Inside a robot's elbow, water and gas hoses for the torch cross a room that also holds a motor and its plugs. Close their way off, so that dust, wire swarf or a leaking hose can't reach the electrics.

Measured rearwards from the bulkhead's rear face:
- The bulkhead has a 52 mm bore, free for 5.5 mm of depth before a shaft seal begins.
- A tube 45 mm across turns in that bore and sticks out 2 mm behind the face.
- The elbow's cover has its inner face at 95. A rubber bush, 47.4 mm across with two ribs of 48 mm near its inner end, reaches 8 mm inwards from it.
- The motor's side is 28.5 mm from the hoses' axis.

The cover goes on last and comes off for service, so nothing here should need tools. The part stands still and carries no load. 300 a year.

This is a loose sleeve that the bulkhead centres and the cover traps. Its bore is 47 mm: 1 mm clear all round the turning tube, and a grip for the rubber bush, which enters it by 7 mm once the cover is on.

At the front, a spigot of 51.96 mm enters the bulkhead by 5 mm and stays 0.5 mm off the shaft seal. A groove 2 wide and 49.6 across holds a 1.5 mm O-ring. The gap there is 1.2 mm, so the cord is squeezed by a fifth. A collar of 54 mm stops the spigot at its depth and passes the motor with 1.5 mm to spare.

The tube runs on at 51 mm outside, a 2 mm wall, and ends at 94. That is 1 mm short of the cover, so it never holds the cover off its gasket.

With no load to carry, 6061 aluminium is light, quick to turn and doesn't rust. Chamfers of 0.6 mm inside lead the bush in.

The part in FreeCAD (millimetres):

```python
"""Torch cable liner. Its spigot seals in the bulkhead, over the J4 tube's seal; the bush in the elbow cover enters its other end."""

import FreeCAD as App
import Part
from FreeCAD import Vector

LEAD_IN = 0.5
SPIGOT_PLAY = 0.04
BULKHEAD = (167, 179)
J4_SEAL = (45, 52, 4)
TORCH_ENTRY_D = 37
LINER = dict(bore=TORCH_ENTRY_D + 10, od=51, collar=54, collar_t=3, spigot=5, start=73, ring=49, groove=49.6, groove_w=2)  # it shuts the torch cable's way off from the motor room


def circles(shape):
    return [e for e in shape.Edges if isinstance(e.Curve, Part.Circle)]


def stepped(start, steps, bore):
    """A shaft from z = start with both ends chamfered."""
    parts, z = [], start
    for d, end in steps:
        parts.append(Part.makeCylinder(d / 2, end - z, Vector(0, 0, z)))
        z = end
    shaft = parts[0].multiFuse(parts[1:]).removeSplitter()
    ends = [e for e in circles(shaft) if min(abs(e.CenterOfMass.z - start), abs(e.CenterOfMass.z - z)) < 1e-4]
    shaft = shaft.makeChamfer(LEAD_IN, ends)
    return shaft.cut(Part.makeCylinder(bore / 2, z - start, Vector(0, 0, start)))


TUBE_MOUTH = 0.6
LINER_STEPS = [(J4_SEAL[1] - SPIGOT_PLAY, 0), (LINER["collar"], LINER["collar_t"]), (LINER["od"], BULKHEAD[0] - LINER["start"])]
LINER_GROOVE = [(way * LINER["groove_w"] - LINER["spigot"]) / 2 for way in (-1, 1)]

liner = stepped(-LINER["spigot"], LINER_STEPS, LINER["bore"])

groove_base = Vector(0, 0, LINER_GROOVE[0])
groove = Part.makeCylinder(LINER["collar"], LINER["groove_w"], groove_base)
groove = groove.cut(Part.makeCylinder(LINER["groove"] / 2, LINER["groove_w"], groove_base))
liner = liner.cut(groove)

mouths = [e for e in circles(liner) if abs(e.Curve.Radius - LINER["bore"] / 2) < 1e-4]
liner = liner.makeChamfer(TUBE_MOUTH, mouths)

result = liner
Part.show(result)
```
